Please design the rear cross member of the laser cutter's bottom frame. All positions are in mm: x from the left wall, y from the front, z from the floor.

It runs between the side skins, whose inner faces are at x = 1.5 and 1,958.5. Seven fore-and-aft tubes, 40 high with their undersides at z = 150, end square at y = 1,398.5. The rear skin's inner face is at y = 1,438.5. Four 40 x 40 posts stand on the member at z = 190, centred at x = 21.5, 148, 1,812 and 1,938.5. Two leg pads, 110 wide, lie under it at x = 275 and 1,685.

On an uneven floor the loaded machine can rock onto two diagonal castors. One pad then passes up to 2,280 N into this member. It works in a dry workshop, and we build 300 machines a year.

The member has to join seven tubes, four posts and two leg pads in one line, so it needs flat faces on all four sides. A square steel tube, 40 x 40 mm, gives them: the fore-and-aft tubes butt against its front, the posts stand on top, and the pads and skin lie flat against it.

It is a single 1,957 mm length of S235, sawn square and welded in. The side skins cover its open ends, so it needs no caps, and it has no holes.

The wall is 3 mm. At worst a leg pushes up with 2,280 N, 127 mm from the nearest post. If that post took it all, the stress would be 2,280 x 127 / 4,800 mm³ = 60 MPa, about a quarter of the steel's yield strength. The finished frame is powder-coated after welding.

The model, in CadQuery:

```python
"""Rear rail. Its origin is the tube's middle, which lies at x = 980, y = 1,418.5, z = 170 in the machine."""

import cadquery as cq

WIDTH = 1960
T = 1.5  # thickness of each side skin
TUBE = 40


def box_tube(length, width=TUBE, height=TUBE, wall=2):
    bore = (
        cq.Workplane("XY")
        .box(length, width - 2 * wall, height - 2 * wall)
        .edges("|X")
        .fillet(wall / 2)
    )
    return (
        cq.Workplane("XY")
        .box(length, width, height)
        .edges("|X")
        .fillet(1.5 * wall)
        .cut(bore)
    )


def make_rear_rail():
    return box_tube(WIDTH - 2 * T, wall=3)


result = make_rear_rail()
```
